Design the sliding carrier for one jaw of an air-driven gripper. Each robot has four, so 800 a year. Datum: the gripper's axis at its mounting face; y is the jaw's travel, z outward.

The body has a guide slot 34 mm wide from z = 70 up to a steel cover at 86, and a pocket under it down to z = 57, out to y = ±52. The cover is slotted 20.8 mm wide from y = 30 outward. A jaw plate with a 20.04 mm keyway along y, its floor at z = 98, takes two M6 screws at y = 41 and 58.

A wedge on the axis, 17 mm wide, 28 mm long and at z = 71.5 to 85.5 when shut, drops 14 mm to push the jaw out 14 mm. On each side it has a central 45° rib, 8 mm wide and 4 mm high. A second slide, turned half round, works opposite. The jaw grips with 1,000 N as far out as z = 151. It runs in grease, near coolant.

Gripping 73 mm above the guide's middle tips the slide with 1,000 × 0.073 = 73 N m. Spread over the jaw's foot alone, 33 mm, that presses 2.2 kN on each end, so I add an arm that runs back past the wedge. The slide is then 98 mm long, and 86 mm still lie in the body when it is open.

The arm is 8.4 mm thick and fills one side of the slot beside the wedge, which leaves the other side for the opposite slide's arm. It reaches down into the pocket, so it is 28.8 mm high and holds a long stretch of groove. The groove is 8.08 mm wide at 45° and 4.2 mm deep, with as much steel left behind it.

A neck 20 mm wide passes the cover and keys into the jaw plate to keep it square; along the travel the M6 screws hold it. Their threads are 14.5 mm deep.

I mill it from quenched and tempered 42CrMo4, then harden and grind the running faces to 0.08 mm of play across the slot and 0.16 mm between its floor and the cover.

The model, in CadQuery:

```python
"""Jaw slide."""

import math
import cadquery as cq

BODY_D = 136
POCKET_FLOOR = 57
SLIDE_WIDE, SLIDE_FLOOR, SLIDE_TOP, NECK_WIDE, NECK_TOP = 34, 70, 86, 20, 98
SLIDE_FROM, SLIDE_TO, SLIDE_ARM, SLIDE_PLAY = 33, 66, 32, 0.08
WEDGE, WEDGE_RIB, WEDGE_RIB_WIDE = (17, 28, 14), 4, 8
JAW_SCREWS = (41, 58)
WEDGE_Z = SLIDE_TOP - 0.5 - WEDGE[2]
COARSE = {2.5: 0.45, 3: 0.5, 4: 0.7, 5: 0.8, 6: 1, 8: 1.25, 10: 1.5, 12: 1.75, 16: 2}
TAP_DRILL = {2.5: 2.05, 3: 2.5, 4: 3.3, 5: 4.2, 6: 5, 8: 6.8, 10: 8.5, 12: 10.2, 16: 14}


def slant(wide, middle, low, high):
    """A strip at 45 degrees in the plane of y and z, which crosses y = 0 at z = middle."""
    half = wide / math.sqrt(2)
    return [(low - middle - half, low), (low - middle + half, low), (high - middle + half, high), (high - middle - half, high)]


ARM_FACE = WEDGE[0] / 2 + SLIDE_PLAY  # the side of a slide's arm that faces the wedge


def slide_outline():
    low, floor, top = POCKET_FLOOR + SLIDE_PLAY / 2, SLIDE_FLOOR + SLIDE_PLAY / 2, SLIDE_TOP - 1.5 * SLIDE_PLAY
    return [(-SLIDE_ARM, low), (SLIDE_FROM, low), (SLIDE_FROM, floor), (SLIDE_TO, floor), (SLIDE_TO, top), (-SLIDE_ARM, top)]


def slide_groove():
    return slant(WEDGE_RIB_WIDE + SLIDE_PLAY, WEDGE_Z + WEDGE[2] / 2, POCKET_FLOOR - 1, SLIDE_TOP + 1)


def jaw_slide_holes(part, m=6, depth=14.5):
    places = [(0, y) for y in JAW_SCREWS]
    return (
        part.copyWorkplane(cq.Workplane("XY", origin=(0, 0, NECK_TOP)))
        .pushPoints(places)
        .cboreHole(TAP_DRILL[m], m, depth, depth + 2 * COARSE[m])
    )


half = (SLIDE_WIDE - SLIDE_PLAY) / 2
beside_arm = (
    cq.Workplane("XY")
    .box(SLIDE_WIDE, BODY_D, NECK_TOP, centered=False)
    .translate((ARM_FACE - SLIDE_WIDE, SLIDE_FROM - BODY_D, 0))
)
neck = (
    cq.Workplane("XY", origin=(0, (SLIDE_FROM + SLIDE_TO) / 2, SLIDE_FLOOR + 1))
    .rect(NECK_WIDE, SLIDE_TO - SLIDE_FROM)
    .extrude(NECK_TOP - SLIDE_FLOOR - 1)
)
groove = (
    cq.Workplane("YZ", origin=(ARM_FACE, 0, 0))
    .polyline(slide_groove())
    .close()
    .extrude(WEDGE_RIB + 0.2)
)

part = (
    cq.Workplane("YZ")
    .polyline(slide_outline())
    .close()
    .extrude(half, both=True)
    .cut(beside_arm)
    .union(neck)
    .cut(groove)
)

result = jaw_slide_holes(part)
```
